A swinging arm on each side of a warehouse robot carries a drive wheel behind its pivot and a castor ahead, keeping both on the floor. Measured from the wheel's axle, it holds a gearbox with a 96 mm pilot and four M6 screws on a 114.5 mm circle, seated on its inner face; the wheel runs 14 mm outboard of that seat. A 45 mm pivot tube lies 125 mm ahead and 8 below, and a castor plate, 86 mm square and 10 thick, is centred 232 ahead with its top 12 above. The arm passes a bulkhead slot 168 to 173 ahead, from 4.9 below to 40.8 above, which must stop it at 3.5° nose down and 3.3° nose up. A rubber stop 79 behind, its top 28.5 below, must be met at 2.5° nose up. The wheel takes 700 N and the castor 780, 250 ahead, tripled in shocks; 600 a year.

Only 14 mm separates the gearbox's seat from the turning wheel, so the arm is one flat plate of 12 mm, which leaves 2 mm of running gap. I use S355, laser cut, with pivot tube and castor plate welded on.

Through the bulkhead the neck is 40 mm high, from 2 below the axle to 38 above, so its edges meet the slot at the required angles. Over the castor plate it steps down to 26 mm. There 780 N × 61 mm gives 35 MPa without counting the plate's help, and 106 MPa in a shock.

The tail's underside is 19.6 mm below the axle. That leaves 8.9 mm above the rubber, which 2.5° takes up over the 204 mm from the pivot. The tail deepens from 12 mm at its tip to 36 at its root.

Welding would pull the gearbox's pilot out of place, so it is cut 4 mm small and bored afterwards.

The model, in FreeCAD:

```python
"""Rocker."""

import math
import FreeCAD as App
import Part
from FreeCAD import Vector

GROUND = 28.5
EDGE_BREAK = 0.4
FLOOR_T = 6
SHELF_T = 10
FLOOR_TOP = GROUND + FLOOR_T
CASTORS = [(-232, -200), (-232, 200), (285, -108), (285, 108)]
CASTOR_H = 80
SHELF_TOP = CASTOR_H + SHELF_T
WHEEL_D = 156
AXLE_Z = WHEEL_D / 2
GEARBOX_PILOT = 96
GEARBOX_BOLTS = 114.5
ROCKER_T, ROCKER_BODY, ROCKER_BOSS, NECK_Z, NOSE_H = 12, 58, 29, (76, 116), 12
PIVOT_X = -125
PIVOT_Z = 70
PIVOT_HUB_D = 45
CASTOR_PLATE = 86
BUFFER_SWING = 2.5
BUFFER_X = 79
BUFFER_D = 20
BUFFER_H = 15


def ring(circle, count, start=0):
    """Points evenly spaced on a bolt circle."""
    angles = [math.radians(start + 360 * k / count) for k in range(count)]
    return [(circle / 2 * math.cos(a), circle / 2 * math.sin(a)) for a in angles]


def drill(shape, points, d):
    """Plain holes, right through."""
    return shape.cut([Part.makeCylinder(d / 2, ROCKER_T + 2, Vector(x, y, -ROCKER_T / 2 - 1)) for x, y in points])


GEARBOX_HOLES = ring(GEARBOX_BOLTS, 4, 45)
PIVOT_AT = (PIVOT_X, PIVOT_Z - AXLE_Z)
TAIL_X, TAIL_Z = BUFFER_X + BUFFER_D / 2, round(FLOOR_TOP + BUFFER_H + (BUFFER_X - PIVOT_X) * math.tan(math.radians(BUFFER_SWING)), 1)


def rocker_blank():  # X astern and Y up from the wheel's axle
    low, high, seat = NECK_Z[0] - AXLE_Z, NECK_Z[1] - AXLE_Z, SHELF_TOP - AXLE_Z
    heel, toe, boss = CASTORS[0][0] + CASTOR_PLATE / 2, CASTORS[0][0] - CASTOR_PLATE / 2 + 5, PIVOT_AT[1] - ROCKER_BOSS
    front, tail = PIVOT_X - ROCKER_BOSS, TAIL_Z - AXLE_Z
    points = [(ROCKER_BODY, -ROCKER_BODY), (ROCKER_BODY, tail), (TAIL_X, tail), (TAIL_X, tail + NOSE_H), (ROCKER_BODY, tail + 3 * NOSE_H), (ROCKER_BODY, ROCKER_BODY),
              (-ROCKER_BODY, ROCKER_BODY), (-137, high), (heel, high), (toe, seat + NOSE_H), (toe, seat), (heel, seat), (heel, low),
              (front, low), (front, boss), (-66, boss), (-45, -ROCKER_BODY)]
    outline = Part.makePolygon([Vector(x, y, -ROCKER_T / 2) for x, y in points + points[:1]])
    blank = Part.Face(outline).extrude(Vector(0, 0, ROCKER_T))
    # the upright edges, halfway up the plate
    corners = [e for e in blank.Edges if abs(e.CenterOfMass.z) < 0.01]
    blank = blank.makeFillet(10, [e for e in corners if heel + 1 < e.CenterOfMass.x < TAIL_X - 1])
    corners = [e for e in blank.Edges if abs(e.CenterOfMass.z) < 0.01]
    return blank.makeFillet(2, [e for e in corners if abs(e.CenterOfMass.x - TAIL_X) < 0.01])


def make_rocker():
    rocker = rocker_blank()
    rocker = rocker.makeChamfer(EDGE_BREAK, [e for e in rocker.Edges if abs(abs(e.CenterOfMass.z) - ROCKER_T / 2) < 0.01])
    rocker = drill(rocker, [PIVOT_AT], PIVOT_HUB_D + 0.2)
    rocker = drill(rocker, [(0, 0)], GEARBOX_PILOT)
    rims = [e for e in rocker.Edges if isinstance(e.Curve, Part.Circle) and abs(e.Curve.Radius - GEARBOX_PILOT / 2) < 0.01]
    rocker = rocker.makeChamfer(0.5, rims)
    return drill(rocker, GEARBOX_HOLES, 6)


result = make_rocker()
Part.show(result)
```
